A technician gauges a drive belt's tension through a round window in a robot's forearm. Between checks the window must be shut against foam dust.

Requirements:
- Datum: midway between two M5 threads, 62 mm apart on a vertical line, in a flat milled seat.
- The window is 36 mm across. Its centre lies 6 mm to one side of the datum, level with it.
- The flat of the seat ends 28.5 mm from the datum on the window's side and at least 45 mm from it on the other. It reaches 45 mm up and down.
- No load except handling.
- It comes off and goes back many times, with one hex key, and must not cut fingers.
- 600 a year, used indoors.

Nothing loads this lid, so a flat piece of 3 mm S235 is enough. It is stiff enough to lie flat on its milled seat with only two screws.

It measures 56 × 80 mm. The height follows from the screws: 31 mm from the middle to each hole and 9 mm more to the edge. The width must cover a window that sits 6 mm off centre. At 56 mm the lid laps it by 4 mm on the near side and 16 mm on the other. Being symmetrical, it can't be put on the wrong way round.

The 5.5 mm holes suit M5 screws. I laser-cut the outline with 8 mm corners and tumble the piece, which takes off the edges that fingers meet. Zinc plating stands repeated handling better than paint, which would chip under the screw heads.

The model, in CadQuery:

```python
"""Belt lid."""

import cadquery as cq

CLEARANCE = {3: 3.4, 4: 4.5, 5: 5.5, 6: 6.6, 8: 9, 10: 11, 12: 13.5, 16: 17.5}

thick = 3

result = (
    cq.Workplane("XY")
    .rect(56, 80)
    .extrude(thick)
    .edges("|Z")
    .fillet(8)
    .faces(">Z")
    .workplane(origin=(0, 0, thick))
    .pushPoints([(0, side * 31) for side in (1, -1)])
    .hole(CLEARANCE[5])
)
```
